Each wheel of a small indoor tracked robot is a pair of these discs, their inner faces 17 mm apart on three M3 hexagon spacers, 4.7 mm across flats. With ten wheels on a robot and 500 robots a year, that is 10,000 discs. Each turns on a flanged ball bearing, 8 mm outside with a 9.2 mm flange. The axle of a wheel that bears on the ground stands 29 mm above the floor (the foremost wheel on each side is raised, its axle at 64 mm), the track under the rim is 5 mm thick, and the nearest other wheel is 50.2 mm away, centre to centre. Guide horns on the track run between the discs and reach 3.7 mm inside the rim. A wheel carries up to 13 N of the robot's weight, and a jammed track can pull on it with 55 N.

Ten thousand a year of one flat piece pays for a progressive die, so the disc is pierced and blanked from 2 mm 5052-H32, then anodised.

Axle height less track thickness gives a 24 mm radius. At 48 mm across, neighbouring wheels still clear each other by 2.2 mm.

A pierced edge is partly torn, which is no seat for a bearing. The centre hole is therefore reamed to 7.99 mm, a 0.01 mm press on the 8 mm ring.

The three spacer screws sit 8.5 mm from the centre. Their 5.5 mm heads miss the bearing's flange by just over 1 mm, and the spacers stay well inside the horns' path.

Three curved windows lighten the disc. They lie between the screws, so a spoke runs outward from each screw, and they leave a rim 6 mm deep, three times the sheet.

The model, in CadQuery:

```python
"""Wheel disc."""

from math import cos, radians, sin
import cadquery as cq

T = 2                       # sheet
M3_HOLE = 3.2
BEARING_SEAT = 7.99         # reamed, 0.01 tight on the bearing's 8 mm ring
WHEEL_D = 48
WHEEL_BOLT_R = 8.5
WHEEL_WINDOW = (12.5, 18)
WINDOW_ANGLE, WINDOW_R = 68, 1


def polar(r, angle):
    return r * cos(radians(angle)), r * sin(radians(angle))


def sector(inner, outer, start, end):
    middle = (start + end) / 2
    return (
        cq.Workplane("XY")
        .moveTo(*polar(inner, start))
        .threePointArc(polar(inner, middle), polar(inner, end))
        .lineTo(*polar(outer, end))
        .threePointArc(polar(outer, middle), polar(outer, start))
        .close()
        .extrude(T)
    )


def spoke_holes(bolt_r, window):
    """Three screw holes with three curved windows between them."""
    holes = (
        cq.Workplane("XY")
        .polarArray(bolt_r, 0, 360, 3)
        .circle(M3_HOLE / 2)
        .extrude(T)
    )
    opening = sector(*window, -WINDOW_ANGLE / 2, WINDOW_ANGLE / 2).edges("|Z").fillet(WINDOW_R)
    for angle in (60, 180, 300):
        holes = holes.union(opening.rotate((0, 0, 0), (0, 0, 1), angle))
    return holes


disc = (
    cq.Workplane("XY")
    .circle(WHEEL_D / 2)
    .circle(BEARING_SEAT / 2)
    .extrude(T)
    .cut(spoke_holes(WHEEL_BOLT_R, WHEEL_WINDOW))
)

result = disc
```
